Two hinges let a saw's table stand up to take a slab from the crane, and each needs a pin; 120 a year.

Each hinge has two fixed cheeks, 20 thick with 35 bores, their inner faces 100 apart. Between them turn two lugs of the table, 20 thick, lined with bronze bushes of 35 bore. The lugs' middles are 37 either side of the hinge's middle on one hinge. On the other they are 32.5 either side, and there the table can float 5 each way.

In normal lifting a hinge carries 26 kN across the pin, and up to 60 kN if the table jams and the hydraulics reach full pressure. The table swings 85 degrees, slowly, a few times an hour. Slurry runs over the hinge. The pin must come out on site without a press, and it must not work its way out.

The bores fix the diameter, so I check that 35 is enough. On the floating hinge each lug presses 27.5 inside a cheek's middle. Normally that gives 13,000 x 27.5 / 4170 = 86 MPa. With the table jammed at 60 kN and floated 5 to one side it is about 215 MPa. C45 stands that; plain mild steel would be close to its limit.

The pin is turned from bar and zinc-plated against the slurry. The shank is 34.9, so it slides out by hand or with a light tap. A head of 45, 6 thick, stops against one cheek. Beyond the other cheek, 140.3 from the head, a groove of 33 takes a standard circlip for a 35 shaft. The groove lies outside the cheeks, where the pin carries no bending. The shank runs on 6 past the start of the groove and ends in a chamfer that finds the bushes.

The part in build123d (millimetres):

```python
"""Hinge pin, along z. z = 0 is the head's face against the cheek, 70 from the hinge's middle."""

import math
from build123d import *

TURN_ARM = (100, 120, 6)
PIN_D = 35
PIN_PLAY = 0.1
EAR_T = 20


def outline(points):
    """A face through corners (x, y), or (x, y, radius) where they are rounded."""
    path = []
    for k, p in enumerate(points):
        here, before, after = (Vector(*q[:2]) for q in (p, points[k - 1], points[(k + 1) % len(points)]))
        if len(p) == 2:
            path.append([here])
            continue
        a, b = (before - here).normalized(), (after - here).normalized()
        half = math.radians(a.get_angle(b)) / 2
        leg = p[2] / math.tan(half)
        path.append([here + a * leg, here + (a + b).normalized() * (p[2] / math.sin(half) - p[2]), here + b * leg])
    edges = []
    for corner, following in zip(path, path[1:] + path[:1]):
        if len(corner) == 3:
            edges.append(Edge.make_three_point_arc(*corner))
        edges.append(Edge.make_line(corner[-1], following[0]))
    face = Face(Wire(edges))
    return face if face.normal_at().Z > 0 else -face


def turned(outside, inside=()):
    """Half the section of a turned piece, from (diameter, z) up its outside and up its bore."""
    bore = list(inside) or [(0, outside[0][1]), (0, outside[-1][1])]
    return Plane.XZ * outline([(d / 2, z) for d, z in list(outside) + bore[::-1]])


CIRCLIPS = {25: (23.9, 1.3, 1.2), 35: (33, 1.6, 1.5)}  # DIN 471: groove, its width, clip


def pin_end(d, z):
    """A pin's lands from just beyond the far cheek on: the circlip's groove and the end beyond it."""
    groove, width, _ = CIRCLIPS[d]
    return [(d - PIN_PLAY, z), (groove, z), (groove, z + width), (d - PIN_PLAY, z + width), (d - PIN_PLAY, z + 5), (d - PIN_PLAY - 2, z + 6)]


def headed_pin(d, grip):
    revolve(turned([(d + 8, -6), (d + 10, -5), (d + 10, 0), (d - PIN_PLAY, 0), *pin_end(d, grip + 0.3)]), Axis.Z)


HINGE_PIN_GRIP = TURN_ARM[0] + 2 * EAR_T

with BuildPart() as pin:
    headed_pin(PIN_D, HINGE_PIN_GRIP)

result = pin.part
```
